This piece closes the foot of a pallet truck's lift cylinder and stands it on its lower pin. Heights are from that pin's axis.

- The pin is 20 mm, in a dry bush 23 outside and 30 long, between lugs 48 apart. The lugs' tops are at 21; a deck lies at -27.
- The barrel, 68 outside and 54 inside, begins at 50.
- The plunger is 45 across where it is sealed, and the oil lifts on that area. Its flat foot, 53.4 across, comes to rest at 56 when the forks are down. Oil must still get under it.
- The hose comes in along the pin's direction, at 37, with a G1/4 fitting and a bonded seal.

Jolts reach 210 bar and 33 kN. The cylinder tilts a degree or two as it lifts. One per truck, 200 a year.

I turn it from S355 bar, which welds well to the barrel, and cross-drill it.

The foot is 45 across, 1.5 clear of each lug, and ends 7 above the deck. The full 68 begins at 24, 3 above the lugs, so it can tilt. The bush sees 33,000 / (20 x 30) = 55 MPa in a jolt. A foot of 45 still covers all its 30 mm of length at the bore's sides.

A spigot of 53.9 x 6 centres the barrel for welding, and its end is the plunger's seat. An 8 mm hole opens there in a countersink 24 wide, so that oil has an area to push on while the plunger is down.

The port is drilled from the side to meet that hole. A flat of 22 is sunk into the round for the bonded seal, since it can't seal on a curve.

The model, in build123d:

```python
"""Cylinder base."""

from build123d import *

UP = (0, 0, 1)
RIGHT = (1, 0, 0)
BACK = (0, 1, 0)
G_QUARTER = 13.157  # G1/4 port to ISO 228
BUSH_D = 23
PLUNGER_D = 45
BARREL_D = 68
BARREL_BORE = 54
RAM_PORT = 37
BARREL_Z = 50
RAM_FLOOR = 56
PORT_FACE = 31.5
PORT_FACE_D = 22
OIL_POCKET = 24


def at(x, y, z, way=UP, across=None):
    """The place whose z axis points along way."""
    return Plane((x, y, z), x_dir=across or (BACK if abs(Vector(way).X) > 0.9 else RIGHT), z_dir=way).location


def bores(d, depth, *places):
    """Flat-bottomed holes, each from its place inward."""
    with Locations(*places):
        Cylinder(d / 2, depth, align=(Align.CENTER, Align.CENTER, Align.MAX), mode=Mode.SUBTRACT)


def profile(*corners):
    """Half section through (diameter, z) corners; a third number chamfers that corner."""
    points = []
    for before, corner, after in zip((corners[-1], *corners), corners, (*corners[1:], corners[0])):
        p = Vector(corner[0] / 2, 0, corner[1])
        points += [p + (Vector(n[0] / 2, 0, n[1]) - p).normalized() * corner[2] for n in (before, after)] if len(corner) > 2 else [p]
    return Face(Wire.make_polygon(points))


def solid_of(*corners):
    with BuildPart() as part:
        revolve(profile(*corners), Axis.Z)
    return part.part


def cylinder_base_blank():
    return solid_of((0, -20), (PLUNGER_D, -20, 2), (PLUNGER_D, 24), (BARREL_D, 24, 1), (BARREL_D, BARREL_Z, 1), (BARREL_BORE - 0.1, BARREL_Z), (BARREL_BORE - 0.1, RAM_FLOOR, 1), (0, RAM_FLOOR))


with BuildPart() as base:
    add(cylinder_base_blank())
    bores(BUSH_D, 2 * BARREL_D, at(BARREL_D, 0, 0, RIGHT))
    with Locations((0, 0, RAM_FLOOR)):
        CounterSinkHole(4, OIL_POCKET / 2, RAM_FLOOR - RAM_PORT, 90)  # lets the oil under the seated plunger
    bores(PORT_FACE_D, BARREL_D / 2 - PORT_FACE, at(BARREL_D / 2, 0, RAM_PORT, RIGHT))  # seat of the fitting's bonded seal
    bores(11.8, BARREL_D / 2 + 6, at(BARREL_D / 2, 0, RAM_PORT, RIGHT))
    bores(G_QUARTER, 13, at(PORT_FACE, 0, RAM_PORT, RIGHT))

result = base.part
```
